A gearmotor's output shaft ends in a hardened 1.2 mm steel pin, and this piece is the inner bearing for it. Heights are from the seat in the plastic case. The case offers a 2.98 mm hole, 4.3 deep below the seat, under a recess 5.2 wide and 0.8 deep. The pin turns at 130 rpm and pushes sideways with up to 13 N when the road wheel is shoved. A gear sweeps past between heights 1.05 and 2.0, its tips coming within 1.6 mm of the pin's axis. Above it a second gear, loose on the same pin, has its underside at 2.35 with a recess there 3 mm across and 0.3 deep; this gear must rest on the bearing and be centred by it during assembly. Greased once, never serviced. Make 20,000 a year.

Acetal runs well on hardened steel with one greasing, and moulding suits a piece this small at 20,000 a year. It is a flanged bush with a 1.24 mm bore, 0.04 mm over the pin. The bore runs the full 5.55 mm height, so 13 N spreads to about 2 MPa.

The 3 mm shank is 0.02 mm tight in the case. The 4.6 mm flange is 0.8 thick, flush with its recess, so the passing gear clears it. Above the flange the bush narrows to 2.6 mm, which leaves 0.3 mm to that gear's tips.

The top ends at 2.55. It stands 0.2 mm inside the upper gear's recess, centres it before the pin arrives, and leaves 0.1 mm of end play. One side of the flange is cut flat, 2 mm from the axis, so the gate's stub stays inside the recess.

The model, in build123d:

```python
"""Shaft carrier. A flanged bush, the inner bearing of the output pin; its top is the second gear's thrust pad. The flange seats at z = 0."""

from build123d import *

LEAD_IN = 0.3
GEAR_DECK = 15.4
END_PLAY = 0.1
PIN_D = 1.2
PIN_PLAY = 0.04
THRUST_D = 2.6
CARRIER_D, CARRIER_L, CARRIER_FLANGE_D, CARRIER_FLANGE_T = 3, 3, 4.6, 0.8
CARRIER_FLAT = 2  # from the axis; the flat on the flange makes room for the gate's stub
SECOND_GEAR = (16.95, 17.95, 20.75)
CENTRING_H = 0.3
CARRIER_SEAT = GEAR_DECK - CARRIER_FLANGE_T
LOW, HIGH = (Align.CENTER, Align.CENTER, Align.MIN), (Align.CENTER, Align.CENTER, Align.MAX)


def bore(d, depth, lead_in=LEAD_IN):
    """What a bore takes away, from its chamfered mouth at z = 0 upward."""
    with BuildPart(mode=Mode.PRIVATE) as room:
        Cylinder(d / 2, depth, align=LOW)
        Cone(d / 2 + lead_in, d / 2, lead_in, align=LOW)
    return room.part


def downward(x, z):
    return Location((x, 0, z), (180, 0, 0))


top = SECOND_GEAR[0] + CENTRING_H - END_PLAY - CARRIER_SEAT
with BuildPart() as carrier:
    Cylinder(CARRIER_D / 2, CARRIER_L, align=HIGH)
    chamfer(carrier.edges().group_by(Axis.Z)[0], LEAD_IN)
    Cylinder(CARRIER_FLANGE_D / 2, CARRIER_FLANGE_T, align=LOW)
    split(bisect_by=Plane.YZ.offset(CARRIER_FLAT), keep=Keep.BOTTOM)
    Cylinder(THRUST_D / 2, top, align=LOW)
    with Locations(downward(0, top)):
        add(bore(PIN_D + PIN_PLAY, top + CARRIER_L), mode=Mode.SUBTRACT)

result = carrier.part
```
